This plate is the fixed base of a small indoor camera head that turns about a vertical axis. Positions are from that axis, heights from the plate's top face.
- On top sits a bearing carrier, held by four 6-32 screws from above at (±13.47, ±13.47) mm. They reach 6.35 mm below the top face; the frame has holes there, so their tips may stand out by up to 0.5 mm underneath.
- A 12.7 mm shaft turns through the centre.
- Underneath, four 6.35 mm round standoffs carry a servo at (34.15, ±5) and (−14.15, ±5). Their upper ends must lie 5.9 mm below the top face, whatever the stock's thickness. Each takes a 6-32 screw from above.
- The customer's frame takes 6-32 screws at (±24.63, ±13.47) and (±32.52, ±13.47).
- A knock on the head puts 360 N sideways on the carrier and 310 N the opposite way on the servo, 10.5 mm below the top face.
- 500 a year.

Everything here is a hole pattern in one plane, so I rout the plate from 6.35 mm ABS sheet. It measures 76.2 × 38.1 mm with R5 corners. The length leaves 0.7 mm outside the seats of the outer standoffs.

The carrier's holes are tapped 6-32 through the full sheet. That gives 6.35 mm of thread, 1.8 diameters, and needs no nuts underneath. The centre bore is 14.3 mm, which leaves 0.8 mm around the shaft.

Sheet thickness varies, so the standoffs can't sit on the raw underside. Each gets a 6.5 mm spot face cut to leave 5.9 mm of plate, 0.45 mm deep in nominal sheet. The spot face also locates the standoff's end, to within 0.08 mm in nominal sheet. In the thinnest, 6.03 mm, it is only 0.13 mm deep, less than the 0.2 mm chamfer on the standoff, so there its rim meets the chamfer and locates the end less closely, to within 0.15 mm. The frame's eight holes are 3.7 mm, a close clearance on a 3.5 mm screw.

The model, in FreeCAD:

```python
"""Base plate. The smooth face is up; the textured top lies on z = 0."""

import FreeCAD as App
import Part
from FreeCAD import Vector
from math import sqrt

SHEET = 6.35  # 6.03 to 6.67 as delivered; the spot faces' depth follows this size, so set it to each delivery
NO6_D = 3.505
NO6_CLEAR = 3.9
CASE_MID = 10  # the case's middle from the output axis
EAR_PITCH_L = 48.3
EAR_PITCH_W = 10
BASE_L, BASE_W, BASE_R = 76.2, 38.1, 5
BASE_BORE = 14.3
CHANNEL_PCD, CHANNEL_STEP, CHANNEL_HOLE = 38.1, 19.05, 3.7
SPOT_FACE_D, SPOT_FACE_T = 6.5, 5.9  # the standoffs' seats leave this much of any sheet, which fixes the servo's height under the bearing
CORNERS = [(-1, -1), (1, -1), (1, 1), (-1, 1)]


def square_pattern(pcd):
    return [(i * pcd / sqrt(8), j * pcd / sqrt(8)) for i, j in CORNERS]


EAR_HOLES = [(CASE_MID + i * EAR_PITCH_L / 2, j * EAR_PITCH_W / 2) for i, j in CORNERS]
MOUNT_HOLES = square_pattern(CHANNEL_PCD)
CHANNEL_HALF = CHANNEL_PCD / sqrt(8)
SPARE_HOLES = [(i * x, j * CHANNEL_HALF) for i, j in CORNERS for x in (2 * CHANNEL_STEP - CHANNEL_HALF, CHANNEL_STEP + CHANNEL_HALF)]

base = Part.makeBox(BASE_L, BASE_W, SHEET, Vector(-BASE_L / 2, -BASE_W / 2, 0))
base = base.makeFillet(BASE_R, [e for e in base.Edges if e.BoundBox.ZLength > SHEET / 2])

base = base.cut(Part.makeCylinder(BASE_BORE / 2, SHEET))
for x, y in SPARE_HOLES:
    base = base.cut(Part.makeCylinder(CHANNEL_HOLE / 2, SHEET, Vector(x, y, 0)))
for x, y in EAR_HOLES:
    base = base.cut(Part.makeCylinder(NO6_CLEAR / 2, SHEET, Vector(x, y, 0)))
    base = base.cut(Part.makeCylinder(SPOT_FACE_D / 2, SHEET - SPOT_FACE_T, Vector(x, y, SPOT_FACE_T)))
for x, y in MOUNT_HOLES:
    base = base.cut(Part.makeCylinder(NO6_D / 2, SHEET, Vector(x, y, 0)))  # tapped 6-32 through the whole sheet

result = base
Part.show(result)
```
